The power switch of a toy aircraft sits inside a housing, and its lever is too short to reach the wall. Design the knob that lets a child move it from outside.

Distances outward run from the switch's face, heights from the cover that closes the housing below; mm.
- Lever: 1.3 wide, 0.8 high, centre 3.3 up, tip 2.0 out. It travels 1.5 sideways and has its own click and end stops.
- Circuit board edge: 0.6 out, between heights 4.0 and 4.8.
- Wall: from about 2.6 to 3.9 out.
- Wall slot: 5.3 long, 4.0 high, open toward the cover, centred on the lever's travel.
- The slot must stay covered at both ends of the travel.
- Fitted from below before the cover, which then keeps it in.
- 200,000 a year.

Everything here is guided by its neighbours, so a single small ABS moulding is enough, with no fastener.

A plate 8 × 4.8 mm and 1.6 mm thick runs between the board's edge and the wall. At either end of the travel it still overlaps the slot by 4 − 0.75 − 2.65 = 0.6 mm, so no gap opens at the slot's ends.

A fork in its top edge, 1.45 mm wide and 2.4 mm deep, drops over the 1.3 mm lever as the piece is pushed up from below. With 0.15 mm of slack it goes on without force.

The knob is 3.2 mm wide and 3.7 mm high, and stands about 1.4 mm out of the wall. With its travel it sweeps 4.7 mm of the 5.3 mm slot, so the switch's own stops end the movement. The outer edges have a 0.4 mm chamfer for the fingertip.

The model, in OpenSCAD:

```openscad
// Switch slider. Knob of the power switch; z points out through the housing's wall, y is up.
//
// z = 0 lies 0.85 mm out from the switch's face, y = 0 lies 0.1 mm above the cover, and x = 0 is the lever's middle.

$fn = 96;
eps = 0.01;

LEVER_W = 1.3;

// switch knob
SLIDER_L = 8;
SLIDER_H = 4.8;
SLIDER_T = 1.6;
KNOB_W = 3.2;
KNOB_H = 3.7;
KNOB_OUT = 2.9;
KNOB_CHAMFER = 0.4;

// The slot that takes the switch's lever.
module slider_fork() {
    w = LEVER_W + 0.15;
    depth = 2.4;
    translate([-w / 2, SLIDER_H - depth, -eps])
        cube([w, depth + eps, SLIDER_T + 2 * eps]);
}

// The knob, chamfered around its outer face.
module knob() {
    c = KNOB_CHAMFER;
    hull() {
        translate([-KNOB_W / 2, 0, 0])
            cube([KNOB_W, KNOB_H, KNOB_OUT - c]);
        translate([-KNOB_W / 2 + c, c, 0])
            cube([KNOB_W - 2 * c, KNOB_H - 2 * c, KNOB_OUT]);
    }
}

module slider() {
    // The slot goes through the plate only; the knob closes it on the outside.
    difference() {
        translate([-SLIDER_L / 2, 0, 0])
            cube([SLIDER_L, SLIDER_H, SLIDER_T]);
        slider_fork();
    }
    translate([0, 0, SLIDER_T])
        knob();
}

slider();
```
